This cap covers a robot's right drive wheel and holds down its swing arm. Datum: robot centre at floor, x outboard, y rearward, z up.

It stands on the wheel well's rim at z 32.5; the well spans x 84.4–106 for y −65.4 to −38.6, then 84.4–125.5 to y 35. Bosses for 2.9 mm screws: (78.5, ±30), (118, −44.6). The arm pivots at y −50, z 32.5, on journals of 29 (x 80–85) and 7 (x 105.6–109), and swings 26° down; it needs both stops. Its case, from x 85, tops out at z 58.3 at y −31 and stands at z 53.8 over the axle. Two fingers, x 85–89 and 101.5–103.5, rise to z 68 and sweep y −62 to −39.4. Wheel: 65 × 16 at (115, 0).

Anchor a 9.8 N spring at (87, 28, 64) and a 12.8 × 6.5 × 5.8 switch at (101, −33.6). Ceiling z 68.5. Treads press 200 N at (95, 0) or (106.6, −52), z 60.9. At bearing 73° from the nose, a sensor bar needs the room beyond radius 134 at z 32.5, leaning in to 132.2 at z 60.8. 100,000 yearly.

One ABS moulding does all of this, once its roof and stop are changed as below: a box with 2.4 walls and a flat roof at z 60.8, which meets the treads. Over the wheel the roof rises into an arch, 1.3 clear of the tyre. That is enough because the arm cannot rise past its stop. But at y −31 the arm's case is only 0.1 under the roof's underside, less than the play of its bearings and the tolerance of the mouldings, so it can strike the roof before the stop. Before the mould is cut, the underside over the case must be hollowed by 0.4 from y −36 to −18, which leaves 2.0 of roof.

The stop is a 2 mm rib under the roof that rests on the arm's case over 8 mm. A 200 N tread would give 12.5 MPa there if it spread evenly, but it lands at x 95, 2 mm beyond the rib's end at x 93, and that end takes far more. Before the mould is cut, the rib must run on to x 101, so that the tread stands over it, and so must the cut that fits its foot to the case, which now ends at x 95. The ends of the two slots through which the arm's fingers pass are the lower stop. Half-round seats, 0.3 to 0.4 larger than the journals, close the arm's bearings from above.

The spring's loop lies round the 4.4 neck of a post, under a flanged screw, and the switch sits on two pegs. Three screw ears have gussets on both sides. The front outer corner is cut back for the sensor bar.

The part in CadQuery (millimetres):

```python
"""Right wheel housing. It is drawn at positive x, then mirrored: in the result outboard is -x."""

import math
import cadquery as cq

MEDIUM = 2.4
THIN = 1.8
RIB_DRAFT = 0.6
BIG_BOSS = 6
BIG_CLEAR = 3.2
SMALL_BOSS = 4.6
SMALL_PILOT = 1.75
SIDES = (1, -1)  # left, right
DECK_Z = 68.5
WHEEL_D = 65
AXLE_Z = WHEEL_D / 2
ARM = 50
ARM_X = 85
STAGES = [(0.5, 12, 48), (0.6, 12, 50), (0.8, 12, 44)]  # module, pinion, wheel: 61 to 1
SHIFT = 0.35
ARM_ARCH = 20  # the last stage rises from the axle at this angle
CASE_W, COVER_W, COLLAR_D, STUB_D = 16.5, 18.5, 29, 7
HORN_U = 7
HORN_R = 3.6
WELL = [(84.4, -65.4), (106, -65.4), (106, -38.6), (125.5, -38.6), (125.5, 35), (84.4, 35)]
HOUSING_SCREWS, EAR_T, ROOF_Z = [(78.5, -30), (78.5, 30), (118, -44.6)], 3.5, 58.4
ANCHOR, ANCHOR_Z = (ARM_X + 2, 28), 64.8  # the rear loop of the suspension spring lies round its neck, under a flanged screw
LIFT_PRESSED = 1.4
LIFT_SWITCH, LIFT_WAY = (ARM_X + 16, HORN_U + HORN_R + 7.2 - LIFT_PRESSED - ARM), -23  # the switch and the slot for its leads


def toward(point, length, angle):
    return point[0] + length * math.cos(math.radians(angle)), point[1] + length * math.sin(math.radians(angle))


def centres(stage):
    return stage[0] * (stage[1] + stage[2]) / 2


def wheel_r(stage):
    return stage[0] * (stage[2] / 2 + 1 - SHIFT)


ARM_TOP = wheel_r(STAGES[2]) + 2.6


def level(z, x=0, y=0):
    return cq.Workplane("XY", origin=(x, y, z))


def block(x0, x1, y0, y1, z0, z1):
    return cq.Workplane("XY").box(x1 - x0, y1 - y0, z1 - z0, centered=False).translate((x0, y0, z0))


def poly(points, r):
    return cq.Sketch().polygon([*points, points[0]]).vertices().fillet(r)


def anchor_cone(d, z0, z1):
    """Round the anchor's axis, d across at z0 and wider toward z1."""
    height = abs(z1 - z0)
    wide = d / 2 + height * math.tan(math.radians(RIB_DRAFT))
    return cq.Solid.makeCone(d / 2, wide, height, cq.Vector(*ANCHOR, z0), cq.Vector(0, 0, z1 - z0))


def wheel_well(more=0):
    ways = [(-1, -1), (1, -1), (1, -1), (1, -1), (1, 1), (-1, 1)]
    return poly([(x + i * more, y + j * more) for (x, y), (i, j) in zip(WELL, ways)], 2 + more / 2)


def housing_room():
    """Its corners under the roof are rounded, but square where the horn and the upper screw boss of the arm pass."""
    square = level(AXLE_Z).placeSketch(wheel_well()).extrude(ROOF_Z - AXLE_Z, taper=RIB_DRAFT)
    beside_arm = block(WELL[0][0] - 1, ARM_X + 2, -ARM - 12.5, LIFT_WAY, AXLE_Z, ROOF_Z)
    return square.faces(">Z").edges().fillet(MEDIUM / 2).union(square.intersect(beside_arm))


def make_ear():
    """A screw ear between two gussets."""
    plate = level(0, y=0.7).placeSketch(cq.Sketch().rect(9.8, 8.6).vertices().fillet(1)).extrude(EAR_T, taper=RIB_DRAFT)
    gusset = (
        cq.Workplane("YZ", origin=(-5, 0, 0))
        .polyline([(-2.4, EAR_T), (4.6, EAR_T), (4.6, EAR_T + 12), (3.4, EAR_T + 12)])
        .close()
        .extrude(10)
    )
    cheeks = level(EAR_T).pushPoints([(-3.95, 1), (3.95, 1)]).rect(1.7, 8).extrude(12, taper=RIB_DRAFT)
    return plate.union(cheeks.intersect(gusset))


def make_stop():
    """It hangs from the roof and ends along the top of the raised arm."""
    x0, x1 = WELL[0][0] - 0.5, ARM_X + 8
    height = ROOF_Z - AXLE_Z - ARM_TOP
    more = 2 * height * math.tan(math.radians(RIB_DRAFT))
    stop = level(ROOF_Z, x=(x0 + x1) / 2).rect(x1 - x0 + more, 2 + more).extrude(-height, taper=RIB_DRAFT)
    # the arm's top is straight here, tangent to the outlines round the last two wheels
    lean = 180 - ARM_ARCH - math.degrees(math.acos((wheel_r(STAGES[2]) - wheel_r(STAGES[1])) / centres(STAGES[2])))
    touch = toward((0, AXLE_Z), ARM_TOP, lean)
    front, rear = toward(touch, 10, lean + 90), toward(touch, 5, lean - 90)
    arm = (
        cq.Workplane("YZ", origin=(ARM_X - 2, 0, 0))
        .polyline([front, rear, (rear[0], AXLE_Z), (front[0], AXLE_Z)])
        .close()
        .extrude(12)
    )
    return stop.cut(arm)


def make_left_wheel_housing():
    x0, x1, roof = WELL[1][0] - 1, WELL[3][0] - 0.4, ROOF_Z + MEDIUM

    def arch(more, z):
        """The round top over the wheel, above z."""
        profile = [(x0 - more - 0.9, 20), (x1 + more + 0.4, 20), (x1 + more - 0.2, 33.8 + more), (x0 - more, 33.8 + more)]
        whole = level(AXLE_Z).placeSketch(poly(profile, THIN / 2 + more)).revolve(360, (0, 0, 0), (1, 0, 0))
        return whole.intersect(block(x0 - 5, x1 + 5, -40, 40, z, DECK_Z))

    housing = level(AXLE_Z).placeSketch(wheel_well(MEDIUM)).extrude(roof - AXLE_Z, taper=RIB_DRAFT)
    ear = make_ear()
    for point, way in zip(HOUSING_SCREWS, (-90, -90, 0)):  # ears, each between two gussets
        housing = housing.union(ear.rotate((0, 0, 0), (0, 0, 1), way).translate((*point, AXLE_Z)))
    housing = housing.union(arch(THIN, roof - 1))
    housing = housing.cut(housing_room()).cut(arch(0, ROOF_Z - 1))

    # the split bearings of a suspension arm: half in the chassis, half in the housing
    for d, a, b in [(COLLAR_D + 0.4, 79.5, 87), (STUB_D + 0.3, 104, 111)]:
        housing = housing.cut(cq.Workplane("YZ", origin=(a, -ARM, AXLE_Z)).circle(d / 2).extrude(b - a))

    # room for the sensor carrier as the bumper swings
    swing = (
        cq.Workplane("XZ")
        .polyline([(134, AXLE_Z), (138, AXLE_Z), (138, roof), (132.2, roof)])
        .close()
        .revolve(12, (0, 0, 0), (0, 1, 0))
        .rotate((0, 0, 0), (0, 0, 1), -23)
    )
    housing = housing.cut(swing)
    housing = housing.cut(level(AXLE_Z).pushPoints(HOUSING_SCREWS).circle(BIG_CLEAR / 2).extrude(EAR_T))
    housing = housing.union(make_stop())  # the arm rests against it

    slots = [(ARM_X - 0.35, ARM_X + 4.5), (ARM_X + CASE_W - 0.6, ARM_X + COVER_W + 0.6)]  # the horn's slot ends in the lower stop
    for a, b in slots:
        housing = housing.cut(block(a, b, -ARM - 12.5, HORN_U + HORN_R - ARM, ROOF_Z, roof))
    # the switch's leads pass under the spring
    housing = housing.cut(block(WELL[0][0] - 4, ARM_X + 14, LIFT_WAY - 2, LIFT_WAY + 2, ROOF_Z - 0.5, roof))

    housing = housing.union(anchor_cone(BIG_BOSS, ANCHOR_Z - 1.2, roof))
    housing = housing.union(anchor_cone(SMALL_BOSS - 0.2, ANCHOR_Z, ANCHOR_Z - 1.2))
    housing = housing.union(
        level(ROOF_Z - 3.8, x=ANCHOR[0] - 2.1 / 2, y=ANCHOR[1])
        .slot2D(2.1 + SMALL_BOSS, SMALL_BOSS)
        .extrude(3.8, taper=-RIB_DRAFT)
    )
    housing = housing.cut(anchor_cone(SMALL_PILOT - 0.1, ROOF_Z - 2.4, ANCHOR_Z))

    pegs = [(LIFT_SWITCH[0] + side * 3.25, LIFT_SWITCH[1]) for side in SIDES]
    return housing.union(level(roof).pushPoints(pegs).circle(1.9 / 2).extrude(5))


part = make_left_wheel_housing()

result = part.mirror("YZ")
```
